Cover of a toy's reduction gearbox; 50,000 a year. Datum: crankshaft axis (along x) and the joint with the case; y rearward, z up.

- Crankshaft bush, 7 × 3 mm, outer end at x 30, loaded with 25 N.
- Two 2 mm gear pins end at x 10: (y, z) −13, 7.5 and −8.7, 19.3. Their gears end at x 7.3 and 4.1.
- Case screws, 2.6 mm, at −21, −9.5 and 9.5, 33; the case's bosses reach x 8.
- The motor pinion, at 2.6, 24.6, ends at x −1.8 and must not creep off.
- The toy's body grips a 10.2 mm round at x 13.
- A 2.5 mm rod along y, knurled in its middle, must be gripped there at x 27, z −8.8.
- An idler turns about z 38.9; hub x 23–35, bore 5.72 mm narrowing to 5.47, kept on by a 2.6 × 6 mm screw.
- A 12 mm lamp holder along y, at x 0, z 43.8, its flange seated at y −25.5, is shared with the case.

Nearly everything here is a post or bore along x, so one ABS moulding can hold bush, pins and idler in true relation. The shell has 1.5 mm walls and draws along x.

A tube carries the bush out to x 30, close to the load, and has a short 10.2 mm band where the body grips it. Two webs under the tube hold the cross rod in a 2.48 mm bore, a light press. That bore lies across the draw and needs a side core.

The gear-pin bosses end 0.2 mm from the gears and so take their thrust. A 3 mm post stops 0.3 mm from the pinion and keeps it on its shaft.

The idler's post is 8.4 mm thick up to its shoulder, then 5.6 mm, tapering with the idler's bore. A core from inside the box hollows it to a 1.4 mm wall. The upper bracket holds half of the lamp's seat; the case has the other half.

CAD program (CadQuery, mm):

```python
"""Gearbox cover. Here z counts from the floor under the toy, so the crankshaft axis lies at z 81."""

import math
import cadquery as cq

WALL = 1.5
DRAFT = 0.6  # ribs, bosses and bores
PILOT = 2.1
SCREW_CLEAR = 2.9
KEEPER_L = 6
CHEST_Z = 124.8
PIN_D = 2
CRANK_Z = 81
BUSH_BORE = 4
BUSH_D = 7
BUSH_L = 3
ROD_D = 2.5
ROD = (27, 72.2)
PINION = 10
STAGES = [(15.05, 150), (12.55, 70), (12.55, 25)]  # from the crank to the motor: centre distance, direction
BOX_X, BOX_SEAM, BOX_SCREWS = (-7.5, 9.5), 0, [(-21, 71.5), (9.5, 114)]
BOX_PROFILE = [(15.4, 65.6, 12), (15.4, 125, 10), (-6, 125, 3), (-26.5, 105, 6), (-26.5, 65.6, 4)]
SADDLE_X, BOX_TUBE_D, BOX_TUBE_END = 13, 10.2, 30  # the cranks keep the bushes in
CHEEKS = (2.2, 3.9)
CHEEKS_Z = 69.2
ROD_GRIP = 0.02
COMPOUND_X = (-2, -5.2)
COMPOUND_W = 9.3
GEAR_PIN_L = 18
GEAR_PLAY = 0.2
PINION_X, PINION_W = -5.4, 3.6
PICTURE_MODULE = 0.8
IDLER = 87
IDLER_X = (31, 35)
IDLER_HUB_X = 23
IDLER_PIN_D = 5.6
HOLDER_D = 12
HOLDER_SEAT = 12.1
BRACKET_Y = (-25.5, -23.1)  # the gearbox carries the chest lamp, so that no lead goes to the front shell


def tan(degrees):
    return math.tan(math.radians(degrees))


def polar(r, degrees, about=(0, 0)):
    angle = math.radians(degrees)
    return about[0] + r * math.cos(angle), about[1] + r * math.sin(angle)


SECOND_GEAR = polar(*STAGES[0], (0, CRANK_Z))
FIRST_GEAR = polar(*STAGES[1], SECOND_GEAR)
MOTOR_AT = polar(*STAGES[2], FIRST_GEAR)
IDLER_Z = CRANK_Z + PICTURE_MODULE * (PINION + IDLER) / 2 + 0.1


def polygon(corners, inset=0):
    """Corners are (u, v, radius), counterclockwise; inset moves the whole outline inward."""
    points = []
    for a, b, c in zip([corners[-1], *corners], corners, [*corners[1:], corners[0]]):
        n, m = (cq.Vector(p[1] - q[1], q[0] - p[0], 0).normalized() for p, q in ((a, b), (b, c)))
        points.append(cq.Vector(b[0], b[1], 0) + (n + m) * (inset / (1 + n.dot(m))))
    sketch = cq.Sketch().polygon([*points, points[0]])
    for corner, point in zip(corners, points):
        nearest = cq.selectors.NearestToPointSelector(point.toTuple())
        sketch = sketch.reset().vertices(nearest).fillet(corner[2] - inset)
    return sketch.reset()


def rib(y0, y1, z0, z1, start, end):
    """A rectangular rib along x, narrowing by the draft."""
    return (
        cq.Workplane("YZ", origin=(start, 0, 0))
        .moveTo((y0 + y1) / 2, (z0 + z1) / 2)
        .rect(y1 - y0, z1 - z0)
        .extrude(end - start, taper=DRAFT)
    )


def post(at, d, start, end, taper=0):
    """A round boss or core pin along x, of diameter d at its start."""
    seat, way = cq.Vector(start, *at), cq.Vector(math.copysign(1, end - start), 0, 0)
    length = abs(end - start)
    if taper:
        return cq.Solid.makeCone(d / 2, d / 2 - length * tan(taper), length, seat, way)
    return cq.Solid.makeCylinder(d / 2, length, seat, way)


def drilled(at, d, start, end, taper=0, lead=0.3):
    """A hole with a lead-in at its start."""
    way = math.copysign(1, end - start)
    return cq.Workplane(obj=post(at, d, start, end, taper)).union(
        cq.Workplane(obj=post(at, d + 2 * lead, start, start + way * (lead + 0.1), 45))
    )


outer, crank, end = BOX_X[1], (0, CRANK_Z), BOX_TUBE_END

# Shell and half of the chest lamp's bracket
room = (
    cq.Workplane("YZ", origin=(BOX_SEAM, 0, 0))
    .placeSketch(polygon(BOX_PROFILE, WALL))
    .extrude(outer - WALL - BOX_SEAM, taper=DRAFT)
)
lamp_seat = (
    cq.Workplane("XZ", origin=(0, BRACKET_Y[0] - 1, CHEST_Z))
    .circle(HOLDER_SEAT / 2)
    .extrude(-(BRACKET_Y[1] - BRACKET_Y[0] + 2))
)
cover = (
    cq.Workplane("YZ", origin=(BOX_SEAM, 0, 0))
    .placeSketch(polygon(BOX_PROFILE))
    .extrude(outer - BOX_SEAM, taper=DRAFT)
    .union(rib(*BRACKET_Y, BOX_PROFILE[3][1] - 3, CHEST_Z + HOLDER_D / 2 + 2, BOX_SEAM, outer))
    .cut(room)
    .cut(lamp_seat)
)

# Crankshaft bearing and webs for the lower rod
rod_start = (ROD[0], -CHEEKS[1], ROD[1])
rod_r, rod_lead = (ROD_D - ROD_GRIP) / 2, 0.5
rod_seat = (
    cq.Workplane("XZ", origin=rod_start)
    .circle(rod_r)
    .extrude(-(2 * CHEEKS[1] + 0.5))
    .union(
        cq.Workplane(
            obj=cq.Solid.makeCone(
                rod_r + rod_lead, rod_r - 0.1, rod_lead + 0.1, cq.Vector(*rod_start), cq.Vector(0, 1, 0)
            )
        )
    )
)
cover = (
    cover.union(cq.Workplane(obj=post(crank, BOX_TUBE_D + 1.6, outer, SADDLE_X - 0.75, DRAFT)))
    .union(cq.Workplane(obj=post(crank, BOX_TUBE_D + 0.02, SADDLE_X - 1, SADDLE_X + 1.5, DRAFT)))
    .union(cq.Workplane(obj=post(crank, BOX_TUBE_D - 0.4, SADDLE_X, end, DRAFT)))
    .union(rib(CHEEKS[0], CHEEKS[1], CHEEKS_Z, CRANK_Z - 1.5, outer, end))
    .union(rib(-CHEEKS[1], -CHEEKS[0], CHEEKS_Z, CRANK_Z - 1.5, outer, end))
    .cut(cq.Workplane(obj=post(crank, BUSH_BORE + 1.6, end - BUSH_L, BOX_SEAM, -DRAFT)))
    .cut(drilled(crank, BUSH_D - 0.06, end, end - BUSH_L, lead=0.2))
    .cut(rod_seat)
)

# Bosses for the two gear pins: each has a thrust face beside its gear and a floor under its pin
floor = sum(BOX_X) / 2 + GEAR_PIN_L / 2 + 0.2
gear_pins = [(at, x + COMPOUND_W + GEAR_PLAY) for at, x in zip((SECOND_GEAR, FIRST_GEAR), COMPOUND_X)]
for at, face in gear_pins:
    cover = cover.union(cq.Workplane(obj=post(at, 3.8, face, outer, -DRAFT)))
    cover = cover.union(cq.Workplane(obj=post(at, 4.4, outer, floor + 1, DRAFT)))

# Post that keeps the pinion on its shaft
cover = cover.union(cq.Workplane(obj=post(MOTOR_AT, 3, PINION_X + PINION_W + 0.3, outer - 1, -DRAFT)))

for at in BOX_SCREWS:
    cover = cover.cut(cq.Workplane(obj=post(at, SCREW_CLEAR, outer - 2, outer + 1)))
for at, face in gear_pins:
    cover = cover.cut(drilled(at, PIN_D + 2 * (floor - face) * tan(DRAFT), face, floor, DRAFT, 0.15))

# Post for the idler
at, shoulder, tip = (0, IDLER_Z), IDLER_HUB_X - GEAR_PLAY / 2, IDLER_X[1] + GEAR_PLAY / 2
cover = (
    cover.union(cq.Workplane(obj=post(at, IDLER_PIN_D + 2.8, outer, shoulder, DRAFT)))
    .union(cq.Workplane(obj=post(at, IDLER_PIN_D, shoulder, tip, DRAFT)))
    .cut(cq.Workplane(obj=post(at, IDLER_PIN_D, BOX_SEAM + 5, IDLER_HUB_X - 2, DRAFT)))
    .cut(cq.Workplane(obj=post(at, SCREW_CLEAR, IDLER_HUB_X - 2, IDLER_X[1] - KEEPER_L - 0.5, DRAFT)))
    .cut(drilled(at, PILOT, tip, IDLER_HUB_X))
)

result = cover
```
